This piece supports the lower half of a sausage basket and runs back as its handle. Positions are from the axis of the basket's front bar, x backward.

- Bars: 2.4 mm stainless, across at x = 0 and 167.6; the piece is fixed under both.
- Sausages: at x = 34.3, 67.3, 100.3 and 133.3, undersides up to 6 mm below the bars' axis. Catch them if they sag. Stay within 13 mm below that axis.
- Hinge coil: 21.3 mm long, round the front bar at mid-width, with a few millimetres of float.
- Collar: 37 × 12 mm inside, corner radius 5 mm. It goes on over the rear end and slides from x = 169 to 363.
- Wooden grip: x = 363 to 478, a 3.4 mm groove in each edge, groove floors 26.8 mm apart. The piece must clamp it.
- Hook: 15 mm thick, behind the grip.
- Load: 5 N at x = 84, held at the grip; the basket's own weight adds 300 N·mm there.
- Hot, wet, food contact. 100,000 a year.

Rib, handle and hanging eye can all be one hairpin of round wire, which leaves nothing to join behind the basket. The grooves take 3.2 mm wire with 0.2 mm of play.

At the grip's front the moment is 5 × 279 + 300 = 1,700 N·mm. Two wires offer 6.4 mm³, so they see about 265 MPa. That rules out annealed 304; cold-drawn 304 with a yield of 690 MPa is ordered.

The legs stand 30 mm apart between axes. That leaves 26.8 mm for the coil, and 33.2 mm overall passes through the collar. Under the sausages they wave outward by 7.4 mm, staying just clear of the undersides. Straight lands at both bars take the resistance welds, and the tips are chamfered.

From x = 340 the legs run 29 mm apart, 0.5 mm a side less than the grip's groove floors allow, so the eye clamps the wood. The bender overbends the waist at x = 340 by 5° to grip the front end too. The eye's crown at x = 498 leaves 18.4 mm for the hook.

CAD program (CadQuery, mm):

```python
"""Long loop, drawn upside down: +z points down, and z = 0 is the straight legs' axis, 2.4 mm below the bars' axis once welded."""

from math import asin, atan2, cos, hypot, tan
import cadquery as cq

FRAME_WIRE = 2.4
GRID_LENGTH = 170
BAR_SPAN = GRID_LENGTH - FRAME_WIRE
POCKETS, WAVE_PITCH = 4, 33
FIRST_CREST = (BAR_SPAN - (POCKETS - 1) * WAVE_PITCH) / 2
RIB_WAVE, RIB_CREST_R, RIB_TROUGH_R = 7.4, 10, 5
LOOP_WIRE, LEG_SPAN = 3.2, 30
LONG_REACH = 498
TIP_OVERHANG, TIP_CHAMFER = 2.5, 0.4
PINCH = 0.5  # the eye is bent so much narrower a side than the wood lets it sit, and clamps the grip's rear end
WAIST_X = 340


def wave(y, z, height, crest_r, trough_r):
    """Corners (x, y, z, bend radius) of one wavy run, whose troughs lie at z."""
    run, radii = WAVE_PITCH / 2, crest_r + trough_r
    flank = asin(radii / hypot(run, radii - height)) - atan2(radii - height, run)  # tangent to crest and trough
    low = z - trough_r * (1 / cos(flank) - 1)
    crest, trough = (low + run * tan(flank), crest_r), (low, trough_r)
    return [(FIRST_CREST + i * run, y, *(trough if i % 2 else crest)) for i in range(2 * POCKETS - 1)]


def both_sides(corners):
    return corners + [(x, -y, z, r) for x, y, z, r in reversed(corners)]


def rib_route():
    y = LEG_SPAN / 2
    waves = wave(y, 0, RIB_WAVE, RIB_CREST_R, RIB_TROUGH_R)
    top, low = waves[0][2], waves[1][2]
    foot = FIRST_CREST - WAVE_PITCH / 2 * top / (top - low)
    return [(-TIP_OVERHANG, y, 0, 0), (foot, y, 0, RIB_TROUGH_R), *waves, (BAR_SPAN - foot, y, 0, RIB_TROUGH_R)]


def long_route():
    y = LEG_SPAN / 2 - PINCH
    return both_sides([*rib_route(), (WAIST_X, y, 0, RIB_CREST_R), (LONG_REACH, y, 0, y)])


route = long_route()

points = [cq.Vector(*corner[:3]) for corner in route]
edges = []
here = points[0]
for before, corner, after, (*_, radius) in zip(points, points[1:], points[2:], route[1:]):
    way_in, way_out = (corner - before).normalized(), (after - corner).normalized()
    lead = radius * tan(way_in.getAngle(way_out) / 2)
    bend_start = corner - way_in * lead
    if (bend_start - here).Length > 1e-5:
        edges.append(cq.Edge.makeLine(here, bend_start))
    here = corner + way_out * lead
    edges.append(cq.Edge.makeTangentArc(bend_start, way_in, here))
edges.append(cq.Edge.makeLine(here, points[-1]))
path = cq.Wire.assembleEdges(edges)

result = (
    cq.Workplane("YZ", origin=route[0][:3])
    .circle(LOOP_WIRE / 2)
    .sweep(path, transition="transformed")
    .faces("%PLANE")
    .edges()
    .chamfer(TIP_CHAMFER)
)
```
